This shaft carries the tilting head of a ball launcher and turns it through 40°. Take as datum the right face of the head's 8 mm aluminium plate, which has a 15 mm bore and a 4 mm dowel hole 11.5 mm from the axis. To the right, two 15 × 28 × 7 mm bearings lie at 7 to 14 mm and 81 to 88 mm; only their inner rings, 19 mm across, may be touched. An 8 mm thick drive lever with a 15 mm bore and a 4 mm cross hole fills 92 to 100 mm; the cross hole lies at mid-thickness, square to the line from the axis to the dowel hole. Screw heads round the first bearing leave a 33 mm circle free. Each shot pushes with 640 N, 50 mm to the left of the datum and 38 mm above the axis, and only the lever keeps the head from turning.

The load hangs outside the bearings, so the shaft runs through both and they share the bending. At the first bearing's middle the moment is 640 × 60.5 mm = 39 N m. The section there, 15 mm less a 6.8 mm tapping hole, sees about 122 MPa in bending. The torque on its way to the lever adds 38 MPa in shear, which makes an equivalent stress of about 139 MPa, and free-cutting steel bar bears that. It is turned from bright bar and zinc plated, with the fits masked.

A 30 mm collar gives the plate a broad face. The stub that enters the plate is 7.5 mm long, shorter than the plate is thick, so an M8 end screw and washer clamp the plate and not the stub. A dowel in the collar carries the torque: 640 N × 38 mm = 24 N m, which at 11.5 mm is 2.1 kN, or about 170 MPa in shear. An 18 mm neck touches only the bearing's inner ring.

The journal is 14.99 mm, so it slides through both bearings. A 4 mm cross hole pins the lever.

CAD program (build123d, mm):

```python
"""Pivot shaft. Runs through both bearings, so that they take the recoil as a pair; z = 0 is the collar's face, which the head's plate is clamped on, and z runs to the right."""

from build123d import *

PLATE = 3
SLAB = 8  # aluminium plate
LANE_X = -68  # the shot's line, from the machine's middle
PLATE_X = LANE_X + 42
BEARING = (15, 28, 7)
HOUSING_FLANGE = (49, 4)
SHAFT_PLAY, SHAFT_COLLAR, SHAFT_NECK, SHAFT_STUB, SHAFT_TAP = 0.01, (30, 5), (18, 2), 7.5, 16
DOWEL = (4, 10)
DOWEL_R = 11.5
SPACER_L = 3.3
WAVE_GAP = 0.7
YOKE_W = 67
LEVER_PIN_SIZE = (4, 26)
MOTOR_X = PLATE_X + SLAB
CHEEK_X = MOTOR_X + SHAFT_COLLAR[1] + SHAFT_NECK[1] + HOUSING_FLANGE[1]
RIGHT_X = CHEEK_X + PLATE + YOKE_W
LEVER_X = RIGHT_X + PLATE + HOUSING_FLANGE[1] + SPACER_L + WAVE_GAP
LINK_X = LEVER_X + SLAB
SHAFT_L = LINK_X - MOTOR_X
FLIP = Rot(180, 0, 0)


def shape(*corners):
    """A face through corners (x, y) or (x, y, radius)."""
    with BuildSketch(mode=Mode.PRIVATE) as sketch:
        Polygon(*(c[:2] for c in corners), align=None)
        for *at, radius in (c for c in corners if len(c) == 3 and c[2]):
            fillet(sketch.vertices().sort_by_distance((*at, 0))[0], radius)
    face = sketch.sketch_local.face()
    return face if face.normal_at().Z > 0 else -face


def turned(*corners):
    """A solid of revolution about z through corners (r, z) or (r, z, radius)."""
    return Solid.revolve(Plane.XZ * shape(*corners), 360, Axis.Z)


def bores(diameter, places, depth, above=0):
    """Round holes that run depth along -z of each place."""
    return [place * Pos(0, 0, -depth) * Solid.make_cylinder(diameter / 2, depth + above) for place in places]


r, (collar_d, collar_l), (neck_d, neck_l) = (BEARING[0] - SHAFT_PLAY) / 2, SHAFT_COLLAR, SHAFT_NECK
collar, seat = collar_d / 2, collar_l + neck_l
with BuildPart() as shaft:
    add(turned((0, -SHAFT_STUB), (r - 0.5, -SHAFT_STUB), (r, 0.5 - SHAFT_STUB), (r, 0), (collar, 0), (collar, collar_l), (neck_d / 2, collar_l), (neck_d / 2, seat),
               (r, seat), (r, SHAFT_L - 1), (r - 1, SHAFT_L), (0, SHAFT_L)))
    end = Pos(0, 0, -SHAFT_STUB) * FLIP
    add(bores(8, [end], SHAFT_TAP) + bores(6.8, [end], SHAFT_TAP + 3) + bores(DOWEL[0], [Pos(DOWEL_R, 0, collar_l)], collar_l), mode=Mode.SUBTRACT)
    add(bores(LEVER_PIN_SIZE[0], [Pos(0, 0, SHAFT_L - SLAB / 2) * Rot(90, 0, 0)], 2 * r, 2 * r), mode=Mode.SUBTRACT)

result = shaft.part
```
